This is the inward half of a toy robot's left shin and foot, joined to an outer half at an upright seam. Coordinates: y toward the heel from the knee axis, z from the floor, d inward from the seam.

- Rim at the seam: foot y −64 to 55, shin −34 to 32; sole at z 3.
- Knee pin, 4 mm: y 0, z 101, ends at d 24.5. The thigh's knuckle ends at d 17.5 and swings 8 degrees each way.
- Link pin, 3 mm: y 12, z 92, ends at d 14.5; link to d 8.4.
- Roller pins, 2 mm, to d 9: (−45, 8.2) and (40, 7). Rollers 14 across, to d 5.
- Gear case: to d 10, needs steadying at (−8, 35).
- Outer half's threaded bosses, 5.4 across: (−24, 71), (−57.5, 8.5), (30, 20), (15, 79.5). The toe's ends at d 1.2, the other three stop outward of the seam.

A child may pull the foot with 67 N. The other leg starts at d 69. Make 100,000 a year.

The half must close the leg, trap four pins and carry the pull into the knee. I mould it in ABS as one shell with 1.6 mm walls, shin and foot together, so there is no ankle joint to fail.

At the knee an ear of 11 mm radius stands beside the knuckle, with its seat at d 17.9. The pin enters a blind hole there and cannot work out. The pull is worst at the toe's tip, 115 mm from the knee pin, when it is drawn back and down: only the link keeps the foot from tipping. With the leg swung 8 degrees back the link's lever about the knee shrinks to 10.6 mm, so it bears 67 × 115 / 10.6 = 727 N, and the knee pin at most 727 + 67 = 794 N. If this ear took it all, the pressure would be 794 / (4 × 6.6) = 30 MPa, and ABS yields near 40 MPa. But the pin sits in a 7 mm boss that stands free in the hollow ear, and the load acts 4.7 mm from its root. Even if the outer half's ear takes half, this boss bends under 397 × 4.7 = 1,866 N mm, which makes 1,866 / 33.7 = 55 MPa. As drawn it does not bear the pull. Two 1.4 mm ribs, one above the boss and one below, must join it to the ear's rim, 18 mm from end to end: 1,866 / (1.4 × 18² / 6) = 25 MPa.

The link pin and roller pins end in blind holes too, and a rib backs the link pin's boss. That boss shares the link's 727 N with the outer half's, so it takes 364 N. With the leg swung back its rib stands 28 degrees off the link, and 364 × sin 28° = 171 N bends the boss sideways, about 8.4 mm from its root: 171 × 8.4 / 19.2 = 75 MPa, which is too much as well. A second rib, 1.6 mm thick and 8 mm deep, must tie the boss to the shin's wall on the heel side, and carries that force at 171 / (1.6 × 8) = 13 MPa. The outer half's knee and link bosses bear as much and must be worked out too. The first mouldings with these ribs must still be pulled with 67 N at the sole, forward and back, and at the toe, back and down, before production starts. The sole is notched round both rollers. One more rib ends at d 10.05 and steadies the gear case.

Four 8.2 mm tubes receive the outer half's bosses, which also align the halves. Screws enter from this side, with their heads sunk in wells, so none shows on the leg's outward side.

CAD program (build123d, mm):

```python
"""Left shin inner. In the finished solid X runs from the knee axis toward the toe, so the brief's y is -X; its z is Y and its d is Z. The outlines below have X toward the heel, and are mirrored at the end."""

import math
from bisect import bisect
from functools import cache
from itertools import accumulate
from build123d import *

WALL = 1.6
DRAFT = 1.5
RIB_DRAFT = 0.6
RIB = 1.4
CORNER, ROOT = 0.7, 0.4  # inside radii: between two walls, and at the foot of a rib or boss
PLAY = 0.2  # between mouldings
LEAD_IN = 0.3  # at the mouth of every bore
BOSS, PILOT, CLEARANCE, WELL, TUBE = 5.4, 2.1, 2.9, 5.6, 8.2
SPIGOT = 1.2  # a boss enters the other half's tube so far, and sets the halves to each other
OUTER, INNER = 1, -1
HIP_Z, THIGH_LENGTH = 151, 50
KNEE_Z = HIP_Z - THIGH_LENGTH
THIGH_X, SHIN_X = 44.5, 51  # the seams down the leg
KNUCKLE_HALF = 11
SHIN = ((26, -24, 21, 21), (40, -29, 26, 23.5), (58, -34, 32, 25), (76, -33, 32, 25), (90, -28, 26, 24), (98, -25, 21, 22))
SHIN_PLATE = ((-12, 50), (-29, 62), (-30, 79), (-21, 80), (-8, 88), (17, 86), (23, 70), (19, 49))
SHIN_PANEL = ((-32, 65), (-18, 62), (-18, 77.5), (-32, 76.5))
KNEE_PAD, KNEE_PAD_HALF = ((-29.5, 91), (-20, 91), (-20, 105), (-24.5, 105)), 11
KNEE_BOSS, KNEE_BOSS_HALF = ((-32, 92), (-26, 92), (-23, 103), (-27.5, 103)), 6
KNEE_SHIELD, KNEE_SHIELD_HIGH = ((-36, 86), (-20, 86), (-20, 93), (-36, 93)), 0.8
SHIN_PLATE_HOLLOW = ((-11.5, 52.5), (-15.5, 56), (-15.5, 80.5), (-7.5, 85.5), (15.5, 84), (20.5, 70), (17.5, 51.5))
KNEE_PAD_HOLLOW = ((-27, 92.8), (-21.6, 92.8), (-21.6, 102), (-23.6, 102))
KNEE_RING = ((5, 0.1), (5.3, -0.6), (7.7, -0.6), (8, 0.1))  # the groove in each ear: radius, height
KNEE_EAR, EAR_FACE = 11, {OUTER: 19, INNER: 27.5}
EAR_SEAT = {side: KNUCKLE_HALF + 0.4 - side * (SHIN_X - THIGH_X) for side in (OUTER, INNER)}
SOLE_Z, WELT_HIGH = 3, 1  # the sole clears the floor by so much
FOOT_TOP = ((23, -54, 45, 30), (31, -40, 35, 27), (38.5, -26, 27, 23.5), (43, -16, 21, 17))
FOOT = {
    OUTER: ((SOLE_Z + WELT_HIGH, -61, 52, 37.5), (6, -64, 55, 40), (14, -62, 53, 37), *FOOT_TOP),
    INNER: ((SOLE_Z + WELT_HIGH, -61, 52, 30), (6, -64, 55, 32), (14, -62, 53, 31), *FOOT_TOP),
}
FOOT_FULL = 2.8, 4  # toe, heel
WELT = ((-70, -4), (60, -4), (60, 17), (10, 18), (-28, 13), (-39, 15.5), (-46, 21), (-55, 24.5), (-70, 25))
HEEL_BOSS, HEEL_BOSS_RADIUS, HEEL_BOSS_LEAN = (6, 19.5, 36.5), 14.5, 21
INSTEP, INSTEP_STEPS = ((-60, 18), (-27, 18), (-27, 45), (-60, 45)), ((20, 0.4), (11, 0.8))  # its field and the strip on it: half width, height
SHIN_SCREWS = ((-24, 71), (-57.5, 8.5), (30, 20), (15, 79.5))
TOE_WEB = {  # joins the toe screw's boss and tube to the sole
    OUTER: ((-58.2, SOLE_Z + 1), (-56.2, SOLE_Z + 1), (-56.2, 7), (-58.2, 7)),
    INNER: ((-63, SOLE_Z + 1), (-56, SOLE_Z + 1), (-56, 8), (-59, 10), (-63, 10)),
}
TOE_FLAT, TOE_FLAT_DEPTH = 5, 13.5  # opens the toe screw's well toward the toe, where the skin would end in a feather edge
PIN = 4
LINK_PIN = 3
PIN_BOSS = 7
LINK_OFFSET = (12, -9)
LINK_WALL = 3.8
LINK_RIB = (17, 250)
KNEE_WAY = (-19, 13.7, 95, 115)
KNEE_WAY_BACK = (12, 17.3, 95.2, 115)
KNEE_PIN_LENGTH = 40
KNEE_PIN_OUTWARD = 2
LINK_PIN_LENGTH = 16
WHEEL = 32
WHEEL_Y = -8.5
WHEEL_WIDTH = 8
WHEEL_SLOT = 30  # the length of the sole's opening, in which the stretched tyre runs free
GEARBOX_SLANT = 86  # its motor leans toward the heel
STEADY_Z = 34.5
ROLLER = 14
ROLLER_WIDTH = 10
TOE_LIFT = 1.2
ROLLERS = ((-45, ROLLER / 2 + TOE_LIFT), (40, ROLLER / 2))
GEAR_PIN = 2
GEAR_PIN_LENGTH = 18
HUB_Z = 10.4
CASE_DEPTH = 10
CASE_EAR = 1.25
CASE_EARS = ((44, 15.5), (44, -15.5))


def tan(degrees):
    return math.tan(math.radians(degrees))


def polar(radius, degrees, at=(0, 0)):
    return at[0] + radius * math.cos(math.radians(degrees)), at[1] + radius * math.sin(math.radians(degrees))


def oblong(x0, x1, y0, y1):
    return (x0, y0), (x1, y0), (x1, y1), (x0, y1)


def grown(points, by):
    """The outline with every side moved outward."""
    turn = math.copysign(1, sum(a[0] * b[1] - a[1] * b[0] for a, b in zip(points, (*points[1:], points[0]))))
    sides = [(Vector(b) - Vector(a)).normalized().cross(Vector(0, 0, turn)) for a, b in zip(points, (*points[1:], points[0]))]
    moved = [Vector(p) + (a + b) * (by / (1 + a.dot(b))) for p, a, b in zip(points, (sides[-1], *sides), sides)]
    return tuple((p.X, p.Y) for p in moved)


def prism(points, start, end, draft=RIB_DRAFT):
    """The outline at Z = start, drawn to Z = end; it narrows on the way by its draft."""
    far = grown(points, -abs(end - start) * tan(draft))
    return Solid.make_loft([Wire.make_polygon([(x, y, z) for x, y in ring]) for ring, z in ((points, start), (far, end))], ruled=True)


def post(at, diameter, start, end, draft=RIB_DRAFT):
    """A round prism."""
    plane, high = Plane((*at, start), z_dir=(0, 0, end - start)), abs(end - start)
    return Solid.make_cone(diameter / 2, diameter / 2 - high * tan(draft), high, plane) if draft else Solid.make_cylinder(diameter / 2, high, plane)


def turned(profile, plane=Plane.XY):
    """The profile (radius, height) revolved about the plane's normal."""
    return Solid.revolve(Face(Wire.make_polygon([(r, 0, z) for r, z in profile])), 360, Axis.Z).moved(plane.location)


def above(shape, level=0):
    return shape & Solid.make_box(800, 800, 200, Plane((-400, -400, level)))


def section(y, x0, x1, depth, full, lean, shear):
    """A rounded arch over the parting; full: 2 an ellipse, 4 nearly square, or a pair for its two ends. Its legs lean in, and its plane by shear."""
    middle, half, foot = (x0 + x1) / 2, (x1 - x0) / 2, 1.5
    lean = min(lean * depth, half / 2)
    turns = [(k * math.pi / 300, 2 / (full[k < 150] if isinstance(full, tuple) else full)) for k in range(301)]
    rises = [(abs(math.sin(t)) ** power, math.copysign(abs(math.cos(t)) ** power, math.cos(t))) for t, power in turns]
    fine = [(middle + (half - lean * up) * out, y + shear * ((depth + foot) * up - foot), (depth + foot) * up - foot) for up, out in rises]
    run = [0, *accumulate(math.dist(a, b) for a, b in zip(fine, fine[1:]))]
    spots = [(min(bisect(run, s := run[-1] * k / 12), 300), s) for k in range(13)]
    points = [Vector(fine[i - 1]) + (Vector(fine[i]) - Vector(fine[i - 1])) * ((s - run[i - 1]) / (run[i] - run[i - 1])) for i, s in spots]
    ways = [Vector(-lean / depth, way * shear, way).normalized() * (run[-1] / 12) for way in (1, -1)]
    return Wire([Edge.make_spline(points, ways, parameters=list(range(13)), scale=False), Edge.make_line(points[-1], points[0])])


@cache
def body(rows, inset=0.0, full=2.6):
    """Half of a smooth body, lofted through its rows with their corners rounded. Inset: the room inside it, or, if negative, a raised skin."""
    rows = [(r[0], r[1], r[1], r[2]) if len(r) == 3 else (r[0], -r[1], r[2], r[3]) for r in rows]
    for _ in range(4):
        rows = [rows[0], *(tuple(u + (v - u) * f for u, v in zip(a, b)) for a, b in zip(rows, rows[1:]) for f in (0.25, 0.75)), rows[-1]]
    heights = [r[0] for r in rows]

    def size(y, i):
        y = min(max(y, heights[0]), heights[-1])
        k = min(bisect(heights, y), len(rows) - 1)
        return rows[k - 1][i] + (rows[k][i] - rows[k - 1][i]) * (y - heights[k - 1]) / (heights[k] - heights[k - 1])

    ball, worst = [polar(inset, 6 * k) for k in range(-15, 16)], min if inset > 0 else max
    span = [heights[0] + inset + (heights[-1] - heights[0] - 2 * inset) * k / 400 for k in range(401)]
    table = [(y, *(worst(size(y + up, i) - out for out, up in ball) for i in (1, 2, 3))) for y in span]
    table = [r for r in table if r[1] + r[2] > 2 and r[3] > 1.5]
    run = [0, *accumulate(math.hypot(b[0] - a[0], max(abs(v - u) for u, v in zip(a[1:], b[1:]))) for a, b in zip(table, table[1:]))]
    count, sections = max(round(run[-1] / 7), 8), []
    for k in range(count + 1):
        i = min(bisect(run, s := run[-1] * k / count), len(table) - 1)
        a, b = table[i - 1], table[i]
        y, left, right, depth = (u + (v - u) * (s - run[i - 1]) / (run[i] - run[i - 1]) for u, v in zip(a, b))
        steep = min((run[i] - run[i - 1]) / (b[0] - a[0]), 3)
        shear = tan(DRAFT) * (1 - 2 * (y - table[0][0]) / (table[-1][0] - table[0][0]))
        sections.append(section(y, -left, right, depth, full, tan(DRAFT) * steep, shear))
    return above(Solid.make_loft(sections), -1 if inset > 0 else 0)


def depth_at(shape, at):
    """How far the shape stands over the parting there."""
    return max((p.Z for p, _ in shape.find_intersection_points(Axis((*at, 0), (0, 0, 1)))), default=0)


def plates(rows, high, *outlines, full=2.6, draft=3, bevel=0):
    """Armour plates that stand so high on a body. Bevel: the slope of their edges, in degrees, where they lie on its crown."""
    raised, crown, blanks = body(rows, -high, full), max(r[-1] for r in rows) + high + 4, []
    for outline in outlines:
        if not bevel:
            blanks.append(prism(grown(outline, crown * tan(draft) * 0.6), -1, crown, draft))
            continue
        depths, run = [depth_at(raised, p) for p in outline], tan(bevel)
        rings = ((run * (high + 2) + 0.8, [-9] * len(depths)), (run * (high + 2), [d - high - 2 for d in depths]), (-run * 3, [d + 3 for d in depths]), (-run * 3 - 0.5, [crown + 1] * len(depths)))
        blanks.append(Solid.make_loft([Wire.make_polygon([(*p, z) for p, z in zip(grown(outline, out), levels)]) for out, levels in rings], ruled=True))
    return [solid for blank in blanks for solid in (raised & blank).solids()]


def creases(shape, angle=25, hollow=False):
    """The edges over the parting at which two faces meet at more than that angle; all of them, or the hollow ones."""
    normals = {}
    for face in shape.faces():
        for edge in face.edges():
            normals.setdefault(edge, []).append(face.normal_at(edge @ 0.5))
    bent = {edge: met[0] - met[1] for edge, met in normals.items() if len(met) == 2 and met[0].get_angle(met[1]) > angle and (edge @ 0.5).Z > 0.1}
    return ShapeList(edge for edge, across in bent.items() if not hollow or shape.is_inside(edge @ 0.5 + across * 0.1))


def eased(shape, radius=CORNER):
    """The shape with those edges rounded; those of a room are its shell's inside corners."""
    return shape.solid().fillet(radius, creases(shape)) if radius else shape


def slanted(at, slant, *points):
    """Points given along and across a slanted seam."""
    return tuple(polar(across, slant + 90, polar(along, slant, at)) for along, across in points)


def hollowed(skin, room, inside=()):
    """A shell: the skin less its room, in which ribs and bosses stay standing. Some reach across the parting."""
    shell = skin - room.cut(*inside)
    across = [solid & Solid.make_box(800, 800, 40, Plane((-400, -400, -40))) for solid in inside if solid.bounding_box().min.Z < -0.01]
    return shell.fuse(*across) if across else shell


def rib(outline, start=0):
    """A rib from that depth to the wall."""
    return prism(outline, start, 56, -RIB_DRAFT)


def boss(at, start=-SPIGOT, diameter=BOSS):
    return post(at, diameter, start, 56, -RIB_DRAFT)


def bore(at, diameter, mouth, end, through=0.0):
    """A hole for a pin: it has that size at its end, and widens toward its mouth, which has a lead-in. Through: the lead-in of an open end."""
    r, deep = diameter / 2, abs(end - mouth)
    wide = r + (deep - LEAD_IN) * tan(RIB_DRAFT)
    foot = ((r, deep - through), (r + through + 0.1, deep + 0.1), (0, deep + 0.1)) if through else ((r, deep), (0, deep))
    return turned(((0, -0.1), (wide + LEAD_IN + 0.1, -0.1), (wide, LEAD_IN), *foot), Plane((*at, mouth), z_dir=(0, 0, end - mouth)))


def pilot(at, start, diameter=PILOT, deep=7.5):
    return bore(at, diameter - deep * tan(RIB_DRAFT), start, start + deep)


def crossings(room, places):
    """Each screw's place, and how far its tube crosses the parting to meet a short boss in that room."""
    reach = [min(depth_at(room, at) - 6.3, *(depth_at(room, polar(TUBE / 2 + 0.2, turn, at)) for turn in range(0, 360, 45))) for at in places]
    return tuple((at, max(math.floor(far), 0)) for at, far in zip(places, reach))


def screw_stock(side, screws):
    """Bosses in the half that takes the threads (side 1), tubes in the half that the screws come through."""
    return [boss(at, far - SPIGOT) if side == 1 else boss(at, -far, TUBE) for at, far in screws]


def screw_holes(side, screws):
    return [pilot(at, far - SPIGOT) if side == 1 else well(at, -far) for at, far in screws]


def well(at, start=0):
    """What a screw leaves free in the half that it comes through: the seat of the other half's boss, its hole, and the well for its head."""
    seat, floor, far = start + SPIGOT, start + SPIGOT + WALL, 60
    profile = ((0, start - 0.1), (BOSS / 2 + 0.2, start - 0.1), (BOSS / 2 + 0.1, seat), (CLEARANCE / 2, seat), (CLEARANCE / 2, floor), (WELL / 2, floor), (WELL / 2 + (far - floor) * tan(RIB_DRAFT), far), (0, far))
    return turned(profile, Plane((*at, 0)))


def notch(outline, deep, draft=3):
    """An opening that the two halves share."""
    return prism(grown(outline, tan(draft)), -1, deep, draft)


def shin_core(side, inset=0.0):
    """Inset: the room inside, with round corners."""
    corner = CORNER if inset else 0
    ear = eased(post((0, KNEE_Z), 2 * (KNEE_EAR - inset), EAR_SEAT[side] - 1, EAR_FACE[side] - inset, 3), corner)
    calf, foot = eased(body(SHIN, inset, 2.8), corner), body(FOOT[side], inset, FOOT_FULL)
    if side == INNER:
        return calf.fuse(foot, ear)
    face = Plane(HEEL_BOSS, x_dir=(1, 0, 0), z_dir=(0, *reversed(polar(1, HEEL_BOSS_LEAN)))).offset(-inset)
    heel = post(HEEL_BOSS[:2], 2 * (HEEL_BOSS_RADIUS - inset), 22, 50, 4).split(face, Keep.BOTTOM).solid()
    if inset:
        heel = heel.fillet(ROOT, heel.faces().filter_by(face).edges())
    return (calf - post((0, KNEE_Z), 2 * (KNEE_EAR - 1.4 + inset), EAR_FACE[side] - inset, 30, -15)).fuse(foot, ear, heel)


@cache
def shin_room(side):
    welt = body(FOOT[side], WALL - WELT_HIGH, FOOT_FULL) & prism(grown(WELT, WELT_HIGH - WALL), -2, 45, 3)
    return shin_core(side, WALL).fuse(prism(KNEE_PAD_HOLLOW, -1, KNEE_PAD_HALF - WALL, 1), *plates(SHIN, 0.6, SHIN_PLATE_HOLLOW, full=2.8), welt)


def shin_screws():
    return crossings(shin_room(OUTER), SHIN_SCREWS)


def gearbox_posts():
    return slanted((WHEEL_Y, WHEEL / 2), GEARBOX_SLANT, *CASE_EARS)


@cache
def shin(side):
    """Half of the shin and of the foot. The outer half carries the gearbox, and the wheel stands through its sole."""
    knee, link, seat = (0, KNEE_Z), (LINK_OFFSET[0], KNEE_Z + LINK_OFFSET[1]), EAR_SEAT[side]
    link_seat = LINK_WALL / 2 + PLAY - side * (SHIN_X - THIGH_X)
    with BuildPart() as skin:
        add(shin_core(side))
        add(plates(FOOT[side], WELT_HIGH, WELT, full=FOOT_FULL))
        for half, high in INSTEP_STEPS:
            add(body(FOOT[side], -high, FOOT_FULL) & prism(grown(INSTEP, -high), -1, half, 3))
        add(body(SHIN, -KNEE_SHIELD_HIGH, 2.8) & prism(KNEE_SHIELD, -1, KNEE_PAD_HALF - 1, 4))
        add(plates(SHIN, 2.4, SHIN_PLATE, full=2.8)[0] - (prism(SHIN_PANEL, 0, 40, -1) - body(SHIN, -0.9, 2.8)))
        add([prism(KNEE_PAD, 0, KNEE_PAD_HALF, 4), prism(KNEE_BOSS, 0, KNEE_BOSS_HALF, 8)])
        add(turned(KNEE_RING, Plane((*knee, EAR_FACE[side]))), mode=Mode.SUBTRACT)
    pin_end = KNEE_PIN_LENGTH / 2 - side * (SHIN_X - THIGH_X - KNEE_PIN_OUTWARD) + 0.2
    inside = [*screw_stock(side, shin_screws()), boss(knee, seat, PIN_BOSS), boss(link, link_seat, LINK_PIN + 2.6), rib(TOE_WEB[side], 0.2)]
    inside += [rib(oblong(y - 2.1, y + 2.1, SOLE_Z + 1, z + 2.1), ROLLER_WIDTH / 2 + PLAY) for y, z in ROLLERS]
    # One rib steadies the gear case next to the wheel, one stands under the link pin's boss.
    inside.append(rib(oblong(WHEEL_Y - 4, WHEEL_Y + 4, STEADY_Z, STEADY_Z + RIB), CASE_DEPTH + 0.05))
    inside.append(rib(slanted(link, LINK_RIB[1], *oblong(2, LINK_RIB[0], -WALL / 2, WALL / 2)), link_seat + 0.5))
    holes = [*screw_holes(side, shin_screws()), bore(knee, PIN + 0.04, seat, pin_end), bore(link, LINK_PIN + 0.04, link_seat, link_seat + (LINK_PIN_LENGTH - LINK_WALL) / 2)]
    holes += [bore(at, GEAR_PIN + 0.04, ROLLER_WIDTH / 2 + PLAY, GEAR_PIN_LENGTH / 2 + 0.2) for at in ROLLERS]
    holes += [notch(oblong(y - ROLLER / 2 - 0.6, y + ROLLER / 2 + 0.6, 0, SOLE_Z + 4), ROLLER_WIDTH / 2 + PLAY) for y, _ in ROLLERS]
    holes += [notch(oblong(*KNEE_WAY), seat), notch(oblong(*KNEE_WAY_BACK), seat * 0.6)]
    if side == OUTER:
        inside += [boss(at, CASE_EAR) for at in gearbox_posts()]
        holes += [pilot(at, CASE_EAR) for at in gearbox_posts()]
        holes.append(notch(oblong(WHEEL_Y - WHEEL_SLOT / 2, WHEEL_Y + WHEEL_SLOT / 2, 0, SOLE_Z + 4), HUB_Z + WHEEL_WIDTH + 1))
    else:
        holes.append(post(knee, 3.6, EAR_FACE[side] - 1.2, EAR_FACE[side] + 1, -10))
        y, z = SHIN_SCREWS[1]
        holes.append(prism(oblong(y - TUBE, y, z - TOE_FLAT / 2, z + TOE_FLAT / 2), TOE_FLAT_DEPTH, 25, -1))
    with BuildPart() as shell:
        add(hollowed(skin.part, shin_room(side), inside))
        add(holes, mode=Mode.SUBTRACT)
    return shell.part


piece = shin(INNER)

with BuildPart() as mirrored:
    add(piece)
    mirror(about=Plane.YZ, mode=Mode.REPLACE)

result = mirrored.part
```
